This enclosure holds an etch module's 208 V breakers; clean rooms need 360 a year. With x right, y back and z up from the floor under the chamber, it stands on a plinth (top z 120, front edge y -190, M6 threads at x -380, y ±110), touches a deck's edge at x -315 with an M6 thread at y -215, z 793, stays below z 845, is closed by a cover at x -441, and opens into a low box at y -460, below z 445. With the low box's devices it carries 13 kg near y -355 through 0.94 g sideways: breaker rows 297.5 wide and 124 deep at y -428, z 338 and y -50, z 530, a device rail at z 712 and a 180 x 100 circuit board outside its inner wall at y -335, z 560, where four cables leave at y -55, -15, 25 and 65, z 235. Each row's feet take M4 screws 130 behind and 10 in front of its middle, 50 above and below it. The board's case hooks into the wall 60 in front of and behind its middle, 52 above and below it.

Breakers 124 deep on a 1.9 wall fill the 126 between deck and cover. The box is laser cut and folded from DC01 sheet, to which the device rail and an earth stud can be welded.

One blank gives the inner wall, floor, roof and rear side. The front side is a separate folded wall that starts at z 435. Below that the box must stay open, because the lower breaker row runs on into the low box.

Two M6 screws hold the floor to the plinth. The devices' centre lies about 165 in front of the plinth's edge, so a third screw ties the top to the deck. Its hole is 7.5 wide, to take up the scatter of two welded frames.

A window of 172 x 92 lets the board's plug in and leaves a rim of 4 under the board. Four 25 mm holes pass the cables, and two folded tabs are tapped M4 for the cover.

The model, in CadQuery:

```python
"""Breaker box."""

import math
import cadquery as cq


def both(half, middle=0):
    return middle - half, middle + half


SHEET, BEND, ALLOY_BEND = 1.9, 1, 2  # covers and cabinets, and their inside radius in mild steel and in aluminium or stainless
FOLD = SHEET + ALLOY_BEND
PLATE_19 = 19.05
CLEAR = {4: 4.5, 5: 5.5, 6: 6.6, 8: 9, 10: 11, 12: 13.5, 16: 17.5, 24: 26}
OUTLET_HOLE = 25
PLINTH_Z = (25, 120)
CABLE_LANES = range(-95, 150, 40)
DECK_TOP = 803
DECK_Z = (DECK_TOP - PLATE_19, DECK_TOP)
AC_FACE = -441
AC_TALL = ((AC_FACE, -315), (-460, 150), (PLINTH_Z[1], 840))
AC_LOW = ((AC_FACE, -275), (-680, -460), (PLINTH_Z[1], 445))
# places on the walls are (y, z)
AC_COVER_SCREWS = [(134, 200), (-150, 824)]
AC_SCREWS = [(-380, y) for y in both(110)]
BREAKER_ROWS = [(-428, 338), (-50, 530)]
AC_BACK = AC_TALL[0][1]
AC_STAY, STAY_HOLE = (-215, sum(DECK_Z) / 2), 7.5  # a screw holds its top to the deck; the wide hole takes up the weldments' scatter
ROW_SCREWS = [(x, y) for x in (-130, 10) for y in both(50)]
MAINS_OUTLETS = [(y, 235) for y in CABLE_LANES[1:5]]
NODE = (-335, 560)
NODE_SIZE = (180, 100)
NODE_HOOKS = [(x, y) for x in both(60) for y in both(NODE_SIZE[1] / 2 + 2)]


def block(xs, ys, zs):
    return (
        cq.Workplane("XY")
        .box(xs[1] - xs[0], ys[1] - ys[0], zs[1] - zs[0], centered=False)
        .translate((xs[0], ys[0], zs[0]))
    )


def bent(outside, inside, bends):
    """Folded sheet between two blocks, rounded along the selected edges."""
    outer = block(*outside).edges(bends).fillet(BEND + SHEET)
    return outer.cut(block(*inside).edges(bends).fillet(BEND))


def back_holes(places, d):
    """Round holes through the back sheet."""
    return (
        cq.Workplane("YZ", origin=(AC_BACK, 0, 0))
        .pushPoints(places)
        .circle(d / 2)
        .extrude(2 * SHEET, both=True)
    )


(face, back), (front, rear), (floor, top) = AC_TALL
inner_x = (face, back - SHEET)

# back with floor and top flanges
case = bent(
    ((face, back), (front + FOLD, rear - FOLD), (floor, top)),
    (inner_x, (front + FOLD, rear - FOLD), (floor + SHEET, top - SHEET)),
    "|Y and >X",
)

# back with rear flange
wall_z = (floor + FOLD, top - FOLD)
case = case.union(bent(
    ((face, back), (front + FOLD, rear), wall_z),
    (inner_x, (front + FOLD, rear - SHEET), wall_z),
    "|Z and >X and >Y",
))

# front wall above the low box
front_z = (AC_LOW[2][1] - 10, top - FOLD)
case = case.union(bent(
    ((face, back), (front, front + 20), front_z),
    (inner_x, (front + SHEET, front + 20), front_z),
    "|Z and >X and <Y",
))
case = case.union(
    block((back - SHEET, back), (front, front + FOLD), (floor + FOLD + 2, AC_LOW[2][1] - 12))
)  # it meets the low box's flange

# short flanges for the cover screws, with a relief at both sides
relief_x = (face, face + FOLD + 1)
tab_x, tab_inner_x = (face, face + 10), (face + SHEET, face + 10)

tab_z = both(30, AC_COVER_SCREWS[0][1])
case = case.cut(block(relief_x, both(SHEET, rear), both(32, AC_COVER_SCREWS[0][1])))
case = case.union(bent(
    (tab_x, (rear - 26, rear), tab_z),
    (tab_inner_x, (rear - 26, rear - SHEET), tab_z),
    "|Z and <X and >Y",
))

tab_y = both(30, AC_COVER_SCREWS[1][0])
case = case.cut(block(relief_x, both(32, AC_COVER_SCREWS[1][0]), both(SHEET, top)))
case = case.union(bent(
    (tab_x, tab_y, (top - 26, top)),
    (tab_inner_x, tab_y, (top - 26, top - SHEET)),
    "|Y and <X and >Z",
))

# screw holes in the tabs and the floor
case = case.cut(
    cq.Workplane("YZ", origin=(face - SHEET, 0, 0))
    .pushPoints(AC_COVER_SCREWS)
    .circle(4 / 2)
    .extrude(6)
)
case = case.cut(
    cq.Workplane("XY", origin=(0, 0, floor))
    .pushPoints(AC_SCREWS)
    .circle(CLEAR[6] / 2)
    .extrude(SHEET)
)

# holes in the back
case = case.cut(back_holes([AC_STAY], STAY_HOLE))
case = case.cut(back_holes([(y - u, z + v) for y, z in BREAKER_ROWS for u, v in ROW_SCREWS], 4))
case = case.cut(back_holes(MAINS_OUTLETS, OUTLET_HOLE))

# window for the circuit board's plug, and slots for the hooks of its case
node_plane = cq.Workplane("YZ", origin=(AC_BACK, *NODE))
case = case.cut(
    node_plane
    .rect(NODE_SIZE[0] - 2 * 4, NODE_SIZE[1] - 2 * 4)
    .extrude(2 * SHEET, both=True)
    .edges("|X")
    .fillet(5 - 4)
)
case = case.cut(
    node_plane
    .pushPoints([(x, y - math.copysign(0.7, y)) for x, y in NODE_HOOKS])
    .rect(2 * 8.2, 2 * 1.7)
    .extrude(2 * SHEET, both=True)
)

result = case
```
